The operator's console of our laser cutter stands beside the machine on a horizontal arm. This part is the upright between arm and console, and it also leads the cables up.

The arm is a 50 mm square steel tube with a 3 mm wall. It comes from the left, and its end is cut at 45°, facing up and outward. Datum: the point where the arm's centreline meets the upright's axis. The underside of the console's sheet-steel box lies 455 mm above it. The box has a 36 mm square cable opening on the axis, and the rubber edging of that opening forms a 42 mm square rim, 1.5 mm deep, below the sheet. This floor of the box is 2 mm thick and 190 mm wide, and reaches from 70 mm in front of the axis to 59 behind.

A video cable, a USB cable and ten wires pass through, protected from workshop dust and knocks. The console weighs about 12 kg, with its centre 85 mm in front of the axis. Someone may also lean on the keyboard tray with 200 N, 380 mm in front. One per machine, 300 machines a year.

A closed tube carries the console and hides its cables in one piece, so I saw the post's shaft from 50 mm square S235 tube with a 3 mm wall. That is the arm's own section. With a 45° mitre at the foot, the two tubes meet edge to edge, can be welded all round, and leave an open way for the cables round the corner.

The top is cut square and carries a 6 mm head plate, which is welded under the box. Along the outer side the tube is 474 mm long, along the inner side 424.

The wall leaves 44 mm inside, and the head plate's opening is the same, so the 42 mm rubber rim fits in the plate with 1 mm all round. An opening of 40 would foul it.

Strength doesn't decide the tube's size. The bending moment is 200 x 380 + 118 x 85 = 86,000 N mm, and over a section modulus of about 8000 mm³ that gives 11 MPa. The tube needs no holes, since the cables enter and leave at its ends. It is powder-coated after welding.

The head plate is there for the box's floor. The same moment puts 86,000 / 129 = 670 N on the floor's front and rear edges. With the tube welded straight to the floor, that would bring 670 x 45 = 30,000 N mm into the sheet at the post's front wall. A strip 100 mm wide and 2 mm thick has 67 mm³, which gives 450 MPa, and such sheet yields at 280 or less. Someone who leans on the tray would bend the floor for good. So the plate takes this moment: it is 6 mm S235, 170 mm wide, from 65 mm in front of the axis to 50 behind, welded to the tube and all round to the box. The same strip of it has 600 mm³, which gives 50 MPa. Behind the plate the sheet still spans 9 mm to the rear edge, and 670 x 9 = 6,000 N mm give 90 MPa there. A larger plate would run into the box's bends; this one leaves 5 mm of flat sheet all round for the weld.

CAD program (build123d, mm):

```python
"""Console post.

The brief's datum lies at (1432, 425, 340). x runs outward, away from the arm, y to the rear and z up.
"""

from build123d import *

def about(middle, size):
    return (middle - size / 2, middle + size / 2)


PLATE = 3  # wall of the tube
CABINET_Y = 375
BED_Y = (CABINET_Y, 4360)
TUBE = 100
BAY = 760
FRAMES = [BED_Y[0] + TUBE / 2 + BAY * k for k in range(6)]
CONSOLE_X, CONSOLE_TUBE, CONSOLE_ARM_Z = 1432, 50, 340
CONSOLE_Z = (795, 945)
# Head plate: spreads the load over the box's thin floor, and leaves flat sheet round it for the weld
HEAD_X, HEAD_Y, HEAD_Z = about(CONSOLE_X, 170), (FRAMES[0] - 65, FRAMES[0] + 50), (CONSOLE_Z[0] - 6, CONSOLE_Z[0])
HEAD_OPENING = CONSOLE_TUBE - 2 * PLATE  # flush with the tube's inside, round the rubber rim
SIDES = (-1, 1)
UP = (0, 0, 1)
RIGHT = (1, 0, 0)
REAR = (0, 1, 0)
CUT = Mode.SUBTRACT


def profile(axis, at, points):
    plane = {"X": Plane.YZ.offset(at), "Y": Plane.XZ.offset(-at), "Z": Plane.XY.offset(at)}[axis]
    with BuildSketch(plane) as sketch:
        with BuildLine():
            Polyline(*[p[:2] for p in points], close=True)
        make_face()
        for u, v, radius in (p for p in points if len(p) == 3):
            fillet(sketch.vertices().sort_by_distance((u, v, 0))[0], radius)
    return sketch.sketch


def prism(axis, points, span, mode=Mode.ADD):
    extrude(profile(axis, min(span), points), amount=max(span) - min(span), dir={"X": RIGHT, "Y": REAR, "Z": UP}[axis], mode=mode)


def oblong(u, v, *radius):
    return [(u[0], v[0], *radius), (u[1], v[0], *radius), (u[1], v[1], *radius), (u[0], v[1], *radius)]


def hollow(axis, u, v, wall, span):
    prism(axis, oblong(u, v, 1.5 * wall), span)
    prism(axis, oblong((u[0] + wall, u[1] - wall), (v[0] + wall, v[1] - wall), 0.5 * wall), span, CUT)


MITRE = [(CONSOLE_X + s * CONSOLE_TUBE, CONSOLE_ARM_Z - s * CONSOLE_TUBE) for s in SIDES]

with BuildPart() as post:
    hollow("Z", about(CONSOLE_X, CONSOLE_TUBE), about(FRAMES[0], CONSOLE_TUBE), PLATE, (CONSOLE_ARM_Z - CONSOLE_TUBE / 2, HEAD_Z[0]))
    prism("Y", [*MITRE, (MITRE[0][0], MITRE[1][1])], about(FRAMES[0], CONSOLE_TUBE), CUT)
    prism("Z", oblong(HEAD_X, HEAD_Y), HEAD_Z)
    prism("Z", oblong(about(CONSOLE_X, HEAD_OPENING), about(FRAMES[0], HEAD_OPENING), 0.5 * PLATE), HEAD_Z, CUT)

result = post.part
```
